This cap holds a toy's ankle hinge down on a 3 mm base plate. The hinge has a round cross-bar, 4 mm in diameter and 8 mm long, lying on the plate; a 4 mm wide arm leaves its middle to one side and rises to a leaf whose near face is 4.3 mm from the bar's axis. The leg tilts a few degrees. In line with the bar, the plate has two 2.4 mm holes, 12.8 mm apart and centred on it, for 2 × 7 mm tapping screws from below. A child may lift the whole toy, 2.5 N, by the leg. We use 4,000 a year, and a mould may have no moving sides.

Seat, arm gap and screw holes all have to open towards the plate, which suits a small ABS moulding with a straight-pull tool. The block is 18 × 8 × 5.5 mm with round ends, 1° of draft and a 2 mm radius on top. Its side stays 0.3 mm from the leaf.

The seat is 4.3 mm wide and 8.4 mm long, so the bar turns freely. A 4.8 mm gap, open through the top, lets the arm out. It leaves a seat with a roof 1.35 mm thick at each end of the bar, so lifting pulls on both.

The screws reach 7 − 3 = 4 mm into 1.6 mm pilot holes. These are 4.5 mm deep and stop 1 mm below the top, so none shows. A shallow crease in the outer side leaves 1.2 mm of wall beside the seat.

The model, in FreeCAD:

```python
"""Ankle block. About the ankle's axis: a cap that holds the lug's trunnions down on the base."""

import math
import FreeCAD as App
import Part
from FreeCAD import Vector

END_PLAY = 0.3  # the seat is this much wider than the bar
PILOT_D = 1.6  # for 2 mm tapping screws
DRAFT = 1
TRUNNION_D = 4
TRUNNION_L = 8
BLOCK_W, BLOCK_L, BLOCK_H, BLOCK_SCREWS = 8, 18, 5.5, 12.8
WAIST_R, WAIST_DEPTH = 3, 0.6  # the crease in the block's outer side
LUG_NECK = 4
BLOCK_FLOOR = -TRUNNION_D / 2
BLOCK_TOP = BLOCK_FLOOR + BLOCK_H
INSET = BLOCK_H * math.tan(math.radians(DRAFT))  # what the draft takes off each side at the top


def slot(r, z):
    """Outline of the block at height z, with ends of radius r."""
    y = (BLOCK_L - BLOCK_W) / 2
    return Part.Wire([
        Part.LineSegment(Vector(r, -y, z), Vector(r, y, z)).toShape(),
        Part.Arc(Vector(r, y, z), Vector(0, y + r, z), Vector(-r, y, z)).toShape(),
        Part.LineSegment(Vector(-r, y, z), Vector(-r, -y, z)).toShape(),
        Part.Arc(Vector(-r, -y, z), Vector(0, -y - r, z), Vector(r, -y, z)).toShape(),
    ])


def block_gap():
    """Room for the lug's arm."""
    x2 = (TRUNNION_D + END_PLAY) / 2
    x1 = x2 - BLOCK_W
    y = (LUG_NECK + 0.8) / 2
    outlines = []
    for z, d in ((BLOCK_FLOOR, 0), (BLOCK_TOP, INSET)):
        outlines.append(Part.makePolygon([
            Vector(x1 + d, -y + d, z),
            Vector(x2 - d, -y + d, z),
            Vector(x2 - d, y - d, z),
            Vector(x1 + d, y - d, z),
            Vector(x1 + d, -y + d, z),
        ]))
    return Part.makeLoft(outlines, True, True)


groove = TRUNNION_D + END_PLAY
block = Part.makeLoft([slot(BLOCK_W / 2, BLOCK_FLOOR), slot(BLOCK_W / 2 - INSET, BLOCK_TOP)], True, True)
block = block.makeFillet(2, [e for e in block.Edges if e.CenterOfMass.z > BLOCK_TOP - 0.01])

waist = Part.makeCone(WAIST_R, WAIST_R + INSET, BLOCK_H,
                      Vector(BLOCK_W / 2 + WAIST_R - WAIST_DEPTH, 0, BLOCK_FLOOR))
block = block.cut(waist)

# seat of the trunnions
r = groove / 2
y = -(TRUNNION_L / 2 + 0.2)
seat = Part.Wire([
    Part.Arc(Vector(r, y, 0), Vector(0, y, r), Vector(-r, y, 0)).toShape(),
    Part.LineSegment(Vector(-r, y, 0), Vector(-r, y, -groove)).toShape(),
    Part.LineSegment(Vector(-r, y, -groove), Vector(r, y, -groove)).toShape(),
    Part.LineSegment(Vector(r, y, -groove), Vector(r, y, 0)).toShape(),
])
block = block.cut(Part.Face(seat).extrude(Vector(0, -2 * y, 0)))
block = block.cut(block_gap())

for y in (-BLOCK_SCREWS / 2, BLOCK_SCREWS / 2):
    block = block.cut(Part.makeCylinder(PILOT_D / 2, BLOCK_H - 1, Vector(0, y, BLOCK_FLOOR)))

result = block.removeSplitter()
Part.show(result)
```
